Join a drone's leg to the skid it stands on. Datum: the skid's axis where the leg's axis meets it; x along the skid, y up the leg, z across both.

- Skid: aluminium tube, 12 mm outside, running through without a hole at the joint.
- Leg: carbon tube, 22 mm outside, 1.5 mm wall, ending at y = 14.6, with a 3.2 mm hole along z at y = 30. A clear coat, and epoxy on its end and in the hole, cover the fibres.
- Both tubes vary slightly in diameter and must be held without play.
- In use the leg leans 28° from vertical. A 3 g landing puts 147 N on the skid.
- The skid must be replaceable with hand tools.
- Grit and wet grass.
- 400 a year.

One slit tee can grip both tubes and take up their tolerance. It is milled from 6061, since 400 a year would not repay a casting die. In wet grass bare carbon would corrode the aluminium, so the clamp is anodised, and the tube's coat and epoxy must be whole when it goes in.

The slit is 0.8 mm wide. It runs from the top of the leg socket down into the skid's bore and stops there. The uncut wall under the skid, 1.6 mm thick, acts as the hinge. Two M2.5 screws at x = ±18.5, y = 11 close it on the skid, and one M3 bolt at y = 30 closes it on the leg. Undoing them lets the skid slide out endwise, once the cap at one end is off.

That bolt also passes through the leg's hole. Along the leg a landing gives 147 x cos 28° = 130 N. Even if the grip slipped, the bolt would press on the tube's two walls with only 130 / (2 x 1.5 x 3) = 14 MPa.

The cradle is 52 mm long, to steady the skid. A 6 mm web joins it to the socket and carries the small screws. Flat 7 mm spot faces seat the bolt's head and nut.

The part in build123d (millimetres):

```python
"""Skid clamp. A tee, slit down to the skid; its screws draw it shut on both tubes. The skid lies along x, the leg along y."""

import math
from build123d import *

CLEAR = {1.6: 1.8, 2: 2.2, 2.5: 2.7, 3: 3.2}
LEAD_IN = 0.3
LEG_Z = 416
SPLAY = 28
BUMPER_D = 24
LEG = (LEG_Z - BUMPER_D / 2) / math.cos(math.radians(SPLAY))
SOCKET_TOP = 20
SOCKET_L = 56
SOCKET_DEPTH = 24
LEG_D = 22
LEG_L = 391
LEG_START = SOCKET_TOP + SOCKET_L - SOCKET_DEPTH
SKID_D = 12
CLAMP_WALL, CLAMP_SLIT, CLAMP_H, CLAMP_L, CLAMP_WEB = 1.6, 0.8, 37, 52, 3
CLAMP_FOOT, CLAMP_ROUND, CLAMP_RIB = 12, 3, 2
CLAMP_BOLT, CLAMP_SEAT, CLAMP_SPOT, CLAMP_SCREW = 30, 12.3, 7, (18.5, 11)
DOWN = (Align.CENTER, Align.CENTER, Align.MAX)
FLIP = Rot(180, 0, 0)


def twins(points):
    """Each point and its mirror image in the centre line."""
    return [(s * p[0], *p[1:]) for p in points for s in ((1, -1) if p[0] else (1,))]


def outline(corners, plane=Plane.XY):
    """A face through corners (u, v), or (u, v, radius) where a corner is rounded."""
    with BuildSketch() as sketch:
        with BuildLine():
            Polyline([c[:2] for c in corners], close=True)
        make_face()
        for c in corners:
            if len(c) > 2 and c[2]:
                fillet(sketch.vertices().sort_by_distance((*c[:2], 0))[0], c[2])
    return plane * sketch.sketch.face()


def bore(d, depth):
    """A blind hole down from the current locations."""
    Cylinder(d / 2, depth, align=DOWN, mode=Mode.SUBTRACT)


CLAMP_FLOOR = LEG - LEG_START - LEG_L - 0.5
CLAMP_SCREWS = twins([CLAMP_SCREW])
CLAMP_R, CRADLE_R = LEG_D / 2 + CLAMP_WALL, SKID_D / 2 + CLAMP_WALL


def clamp_web(bottom=0):
    half = [(CLAMP_L / 2, bottom), (CLAMP_L / 2, 15, 4), (CLAMP_R + CLAMP_RIB, 18, 5.5), (CLAMP_R + CLAMP_RIB, CLAMP_H)]
    return outline(half + [(-x, *rest) for x, *rest in reversed(half)])


with BuildPart() as clamp:
    revolve(outline([(0, CLAMP_FOOT), (CLAMP_R, CLAMP_FOOT, CLAMP_ROUND), (CLAMP_R, CLAMP_H), (0, CLAMP_H)]), Axis.Y)
    Cylinder(CRADLE_R, CLAMP_L, rotation=(0, 90, 0))
    extrude(clamp_web(), CLAMP_WEB, both=True)
    with Locations(Pos(0, CLAMP_BOLT, CLAMP_R), Pos(0, CLAMP_BOLT, -CLAMP_R) * FLIP):
        bore(CLAMP_SPOT, CLAMP_R - CLAMP_SEAT)
    revolve(outline([(0, CLAMP_FLOOR), (LEG_D / 2, CLAMP_FLOOR), (LEG_D / 2, CLAMP_H - LEAD_IN), (LEG_D / 2 + LEAD_IN, CLAMP_H), (0, CLAMP_H)]), Axis.Y, mode=Mode.SUBTRACT)
    Cylinder(SKID_D / 2, CLAMP_L, rotation=(0, 90, 0), mode=Mode.SUBTRACT)
    Box(CLAMP_L, CLAMP_H, CLAMP_SLIT, align=(Align.CENTER, Align.MIN, Align.CENTER), mode=Mode.SUBTRACT)
    with Locations((0, CLAMP_BOLT)):
        Hole(CLEAR[3] / 2)
    with Locations(*CLAMP_SCREWS):
        Hole(CLEAR[2.5] / 2)

result = clamp.part
```
